This sheet, stacked about 48 mm high, forms the stator core of a servo motor with twelve coils, one on each tooth. Around 680,000 are needed a year.

All radii are from the shaft axis. Inside turns a ten-pole rotor, 30.2 mm across, at up to 5,000 r/min; keep at least 0.3 mm from it. Outside, a heated housing with a 54.00 mm bore shrinks on and needs 0.08 mm of interference. A key 2 mm wide has its inner face at radius 26.2, on the middle line of the tooth at 210°. Moulded end caps locate by 1.0 mm pegs at radius 24.8, on the middle line of each tooth.

Each coil has 46 turns of wire, 0.6 mm over the enamel, up to eleven turns to a layer, over 0.2 mm film. Finished coils nearly touch, so the winder needs free access round every tooth. Peak torque is 3.6 N m.

Ten poles at 5,000 r/min make the flux alternate at 417 Hz, so I take thin sheet, M270-35A of 0.35 mm. At this quantity it comes from a progressive die.

Access for the winder decides the shape. The ring is a chain of twelve teeth joined by 0.5 mm hinges at the rim. It opens out for winding and closes again, and the housing's grip presses the joints shut. The joints are sheared, so no material is lost and they close without a gap. One joint has a notch instead of a hinge, where the chain begins and ends.

The teeth are 4 mm wide. Their flanks run from radius 16.4 to 23.6, rounded corners included; less film and play, 6.7 mm remain for eleven turns of 0.6 mm. Behind each tooth 3.4 mm of yoke holds the 1.1 mm peg holes and the key's notch. The bore of 31 mm leaves a 0.4 mm running gap.

The part in CadQuery (millimetres):

```python
"""Stator lamination. Drawn closed, as it is punched."""

from math import cos, radians, sin, tan
import cadquery as cq

STATOR_SEAT = 54
SLOTS = 12
SHEET_T = 0.35
STATOR_D, STATOR_BORE = STATOR_SEAT + 0.08, 31  # shrunk in, which presses the chain's joints shut
TOOTH_W, SHOE_AT, SLOT_FLOOR, SLOT_MOUTH = 4, 16.4, 23.6, 2
HINGE_T, HINGE_L, HINGE_RELIEF, JOINT_SLIT = 0.5, 1.6, 0.6, 0.02  # the joints are sheared and have no gap; drawn as slits
CHAIN_ENDS = 345  # the joint without a hinge
STATOR_KEY, STATOR_KEY_ANGLE, STATOR_KEY_FLOOR, STATOR_KEY_PLAY = (2, 2, 20), 210, 26.2, 0.1  # DIN 6885; it sets the core's angle in the housing
PEG_AT = 24.8
PEG_HOLE = 1.1
LINER_T = 0.2
LINER_R = 0.2
HALF_PITCH = 180 / SLOTS
JOINT_FROM, HINGE_AT = SLOT_FLOOR / cos(radians(HALF_PITCH)), STATOR_D / 2 - HINGE_T - HINGE_RELIEF / 2


def slot_cutter():
    """A slot that lies along x. Its shoes and the two halves of its floor stand square to their teeth."""
    a = radians(HALF_PITCH)
    shoe, floor = ((x * cos(a) + TOOTH_W / 2 * sin(a), TOOTH_W / 2 * cos(a) - x * sin(a)) for x in (SHOE_AT, SLOT_FLOOR))
    lip = shoe[0] - (shoe[1] + SLOT_MOUTH / 2) * tan(a)
    side = [(STATOR_BORE / 2 - 1, -SLOT_MOUTH / 2), (lip, -SLOT_MOUTH / 2), shoe, floor]
    return (
        cq.Workplane("XY")
        .polyline([*side, (JOINT_FROM, 0), *[(x, -y) for x, y in side[::-1]]])
        .close()
        .extrude(SHEET_T)
        .edges("|Z")
        .filter(lambda e: abs(e.Center().y) > SLOT_MOUTH / 2 + 0.1)
        .fillet(LINER_R + LINER_T)
        .edges("|Z")
        .filter(lambda e: abs(e.Center().x - lip) < 0.01)
        .fillet(0.25)
    )


def rim_notch(angle, floor, width):
    """A notch in the rim, with rounded corners."""
    return (
        cq.Workplane("XY")
        .box(1.5, width, SHEET_T, centered=(False, True, False))
        .edges("|Z")
        .fillet(0.18)
        .translate((floor, 0, 0))
        .rotate((0, 0, 0), (0, 0, 1), angle)
    )


slot = slot_cutter().val()
slots = cq.Workplane("XY").polarArray(0, HALF_PITCH, 360, SLOTS).eachpoint(lambda loc: slot.moved(loc))

result = (
    cq.Workplane("XY")
    .circle(STATOR_D / 2)
    .circle(STATOR_BORE / 2)
    .extrude(SHEET_T)
    .cut(slots)
    # hinge reliefs, at every joint but the chain's ends
    .polarArray(HINGE_AT, CHAIN_ENDS + 2 * HALF_PITCH, 360 - 4 * HALF_PITCH, SLOTS - 1)
    .slot2D(HINGE_L, HINGE_RELIEF, 90)
    .cutBlind(SHEET_T)
    # the notch for the key, and the one that parts the chain's ends
    .cut(rim_notch(STATOR_KEY_ANGLE, STATOR_KEY_FLOOR, STATOR_KEY[0] + STATOR_KEY_PLAY))
    .cut(rim_notch(CHAIN_ENDS, HINGE_AT - HINGE_RELIEF / 2, HINGE_L))
    # joint slits
    .polarArray(SLOT_FLOOR, HALF_PITCH, 360, SLOTS)
    .rect(HINGE_AT - SLOT_FLOOR, JOINT_SLIT, centered=(False, True))
    .cutBlind(SHEET_T)
    # peg holes
    .polarArray(PEG_AT, 0, 360, SLOTS)
    .circle(PEG_HOLE / 2)
    .cutBlind(SHEET_T)
)
```
